Job: the side wall of the upper half of a chain cover. It stands between a mounting flange and a face plate, whose facing sides are 45.9 mm apart. Both will be cut to match your outline.

Measure from the drive axle, z up. The lower chain wheel is centred there, and with its chain reaches 83.3 mm. The upper wheel is 306 mm above and reaches 38 mm with its chain; its centre can move up to 12 mm when the chain is tensioned. A separate pan closes the bottom from 8 mm above the axle downward and slides up inside your wall. The cover must lift straight up. The pod's roof line is 430 mm above the axle, and the cover should stay below it.

It sheds rain and mud and carries no load beyond knocks. 300 a year.

The cover lifts straight up over chain and pan, so its wall must widen downward and have nothing that hooks under. I make it an arch: a 70 mm outer radius centred 335 mm above the axle, and two straight flanks that spread to meet a 96 mm radius about the axle. They are cut off 8 mm above it, where the arch is about 191 mm wide.

The top reaches 405 mm, under the roof line. At the bottom the 94.5 mm inner radius leaves the chain 11 mm, enough for the pan's own wall to slide up between.

It is one strip of 1.5 mm S235, 45.9 mm wide and about 870 mm long, laser-cut and rolled once through some 171 degrees. Mild steel rolls easily, and a single roll with straight ends needs no joint in the wall where rain could enter.

The model, in CadQuery:

```python
"""Cover rim. z is up; the drive axle lies at x = 588, z = 300, and y = 0 is the middle of the wall's width."""

import math
import cadquery as cq

SHEET = 1.5  # covers
SPROCKET_X, AXLE_Z = 588, 300
SIDE_V, SIDE_T = 111, 5
WALL_V = SIDE_V + SIDE_T
SKIN_V = WALL_V + SHEET
POD_REAR = 735
POD_TOP = 730
GASKET_GAP = 1.6
COVER_V = 168
COVER_TOP = 635
COVER_TOP_R = 70
COVER_R = 96
COVER_SPLIT = 308


def polar(r, angle, centre=(0, 0)):
    return centre[0] + r * math.cos(math.radians(angle)), centre[1] + r * math.sin(math.radians(angle))


def wraps(wheels):
    """For wheels (x, z, r) that a band passes clockwise: the angles at which it meets and leaves each."""
    leaves = [math.degrees(math.atan2(b[1] - a[1], b[0] - a[0]) + math.acos((a[2] - b[2]) / math.dist(a[:2], b[:2]))) for a, b in zip(wheels, wheels[1:] + wheels[:1])]
    return [(leave + (leaves[k - 1] - leave) % 360, leave) for k, leave in enumerate(leaves)]


COVER_WHEELS = [(SPROCKET_X, COVER_TOP, COVER_TOP_R), (SPROCKET_X, AXLE_Z, COVER_R)]


def hull(wheels, grow=0.0):
    """The outline of a band round wheels (x, z, r), grown outward."""
    angles = wraps(wheels)
    outline = cq.Workplane("XZ").moveTo(*polar(wheels[0][2] + grow, angles[0][0], wheels[0]))
    for wheel, after, (meet, leave) in zip(wheels, wheels[1:] + wheels[:1], angles):
        outline = outline.threePointArc(
            polar(wheel[2] + grow, (meet + leave) / 2, wheel), polar(wheel[2] + grow, leave, wheel)
        ).lineTo(*polar(after[2] + grow, leave, after))
    return outline.close()


t = COVER_V - SKIN_V - GASKET_GAP - 2 * SHEET
z0 = COVER_SPLIT
z1 = POD_TOP

band = hull(COVER_WHEELS).extrude(t / 2, both=True).cut(hull(COVER_WHEELS, -SHEET).extrude(t, both=True))
upper = cq.Workplane("XZ").moveTo(POD_REAR / 2, (z0 + z1) / 2).rect(POD_REAR, z1 - z0).extrude(t, both=True)

result = band.intersect(upper)
```
